At the tip of a robot's wrist, a reducer with a thin mounting flange turns the tool. Its body stands bare, and the tool axis has no mark for its zero position. One part should hold the reducer, shield it and give that mark. Datum: the housing's front face on the tool axis; z toward the tool.

- Reducer flange: Ø96, from z = 0 to 7, with eight 4.5 mm holes on Ø88.
- Reducer body: Ø78 up to z = 29.
- Housing: M4 threads behind those holes, 9 deep.
- Tool flange: turns from z = 32 onward, Ø82 at most. It has a radial Ø6 gauge hole at z = 40.
- A two-pin gauge links that hole to one in this part.
- Knocks from tools, weld spatter, splashes.
- 200 a year.

A thick ring does all three jobs. It is turned from 6061-T6 tube and drilled; the gauge hole is drilled in a jig, since its angle sets the axis's zero.

The ring is Ø102 and ends at z = 27, which leaves 5 mm to the turning tool flange. The M4 heads stand 4 mm up into this gap and clear the flange by at least 1 mm. A step inside, Ø96.2, fits over the reducer's flange and presses on its front face. The ring starts at z = 1, clear of the housing, so the screws clamp the reducer and not the ring.

Above the step the bore is 78.5 mm, close round the reducer's body. The wall there is nearly 12 mm, which takes knocks and gives the M4 heads a full seat. M4 × 35 screws pass through ring and flange and reach 8 mm into the housing.

The gauge hole is Ø6.02, radial and 7 mm deep, at z = 19. It lies midway between two screws and 21 mm from its partner in the tool flange. The drilling jig alone doesn't fix the zero: the 4.5 mm holes leave 0.25 mm of play round the M4 screws, so the ring can sit 0.33° off either way. An assembly jig must therefore hold the ring by its gauge hole, at the true angle to the housing, while the screws are tightened, and again whenever the ring has been off.

CAD program (CadQuery, mm):

```python
"""Flange collar."""

import math
import cadquery as cq

LEAD = 0.5  # lead-in chamfer
ZERO_D = 6.02  # a gauge hole for a 6 mm pin
M4_CLEAR = 4.5

TOOL_UNIT_D = 96
TOOL_CIRCLE = 88
FLANGE_COLLAR_D, FLANGE_COLLAR_L = 102, 27


def point_of(d):
    """Height of a 140 degree drill point."""
    return d / 2 * math.tan(math.radians(20))


def zero_hole(z, r, depth, above=0):
    """The cutter for a gauge hole that enters a cylinder about z from +y."""
    return (
        cq.Workplane("YZ", origin=(0, 0, z))
        .polyline([
            (r + above, 0),
            (r + above, ZERO_D / 2),
            (r - depth, ZERO_D / 2),
            (r - depth - point_of(ZERO_D), 0),
        ])
        .close()
        .revolve(360, (0, 0, 0), (1, 0, 0))
    )


TOOL_FLANGE_T = 7
FLANGE_COLLAR = [
    ((TOOL_UNIT_D + 0.2) / 2, 1),
    (FLANGE_COLLAR_D / 2, 1),
    (FLANGE_COLLAR_D / 2, FLANGE_COLLAR_L),
    (78.5 / 2, FLANGE_COLLAR_L),
    (78.5 / 2, TOOL_FLANGE_T),
    ((TOOL_UNIT_D + 0.2) / 2, TOOL_FLANGE_T),
]


def make_flange_collar():
    collar = (
        cq.Workplane("XZ")
        .polyline(FLANGE_COLLAR)
        .close()
        .revolve(360, (0, 0, 0), (0, 1, 0))
    )
    collar = collar.faces("<Z").edges().chamfer(LEAD)
    collar = collar.faces(">Z").edges(cq.selectors.RadiusNthSelector(0)).chamfer(LEAD)
    collar = collar.faces(">Z").edges(cq.selectors.RadiusNthSelector(-1)).chamfer(1.5)
    collar = (
        collar.faces(">Z")
        .workplane(origin=(0, 0, FLANGE_COLLAR_L))
        .polarArray(TOOL_CIRCLE / 2, 22.5, 360, 8)
        .hole(M4_CLEAR)
    )
    # a gauge with two pins joins it to the flange's
    return collar.cut(zero_hole(FLANGE_COLLAR_L - 8, FLANGE_COLLAR_D / 2, 7, 1))


result = make_flange_collar()
```
